The coil spring that tensions a sprayer's track is 70 mm across, 56 mm in mean diameter and 512 mm long as fitted. It needs support against bowing, and shelter from soil.

- Front end: a fixed anchor plate with a seat 8 mm thick.
- Rear end: a sliding seat, 74 mm across and 8 thick, which moves up to 50 mm forward as the track recoils.
- The track beam's top plate lies 40 mm above the spring's axis, along its whole length.
- Rollers turn below. Their nearest edges pass 53 mm from the axis.
- Spring force: 7 kN, rising to 11.3.
- Greased at assembly; water will still get in.
- Two a machine, 200 a year.

At nine times its mean diameter this spring would bow sideways under load, so it needs support all along. A plain round tube gives that and keeps soil out at the same time.

Tube 80 × 2 settles every fit. Its outside just touches the beam's top plate, where it can be welded along. Its 76 mm bore leaves the 74 mm seat 1 mm all round to slide, and the spring 3 mm. The rollers' edges pass 13 mm away.

Length is 530 mm: the spring, both seats and 2 mm over, so that the sliding seat closes the mouth at rest. The spring's thrust goes into the anchor and not into this tube, which only takes side rubbing; 2 mm of S355 is ample.

It is sawn from stock tube. One 8 mm hole underneath, near the anchor, drains it.

The model, in FreeCAD:

```python
"""Spring guide. A greased tube round the spring, welded to the anchor and along the beam's top: it keeps the spring from bowing, and soil and rollers off it. The sliding seat shuts its mouth. z = 0 is the anchor's rear face; z points to the rear along the spring's axis, and y up"""

import FreeCAD as App
import Part
from FreeCAD import Vector

SEAT_T = 8
SPRING_FITTED = 512
SPRING_GUIDE_D = 80
SPRING_GUIDE_WALL = 2
DRAIN_D = 8


def hoop(inside, t, height):
    """A plain tube, standing on z = 0."""
    return Part.makeCylinder(inside / 2 + t, height).cut(Part.makeCylinder(inside / 2, height))


part = hoop(SPRING_GUIDE_D - 2 * SPRING_GUIDE_WALL, SPRING_GUIDE_WALL, SPRING_FITTED + 2 * SEAT_T + 2)
drain = Part.makeCylinder(
    DRAIN_D / 2,
    3 * SPRING_GUIDE_WALL,
    Vector(0, -SPRING_GUIDE_D / 2 - SPRING_GUIDE_WALL, SEAT_T + 2 * DRAIN_D),
    Vector(0, 1, 0),
)

result = part.cut(drain)
Part.show(result)
```
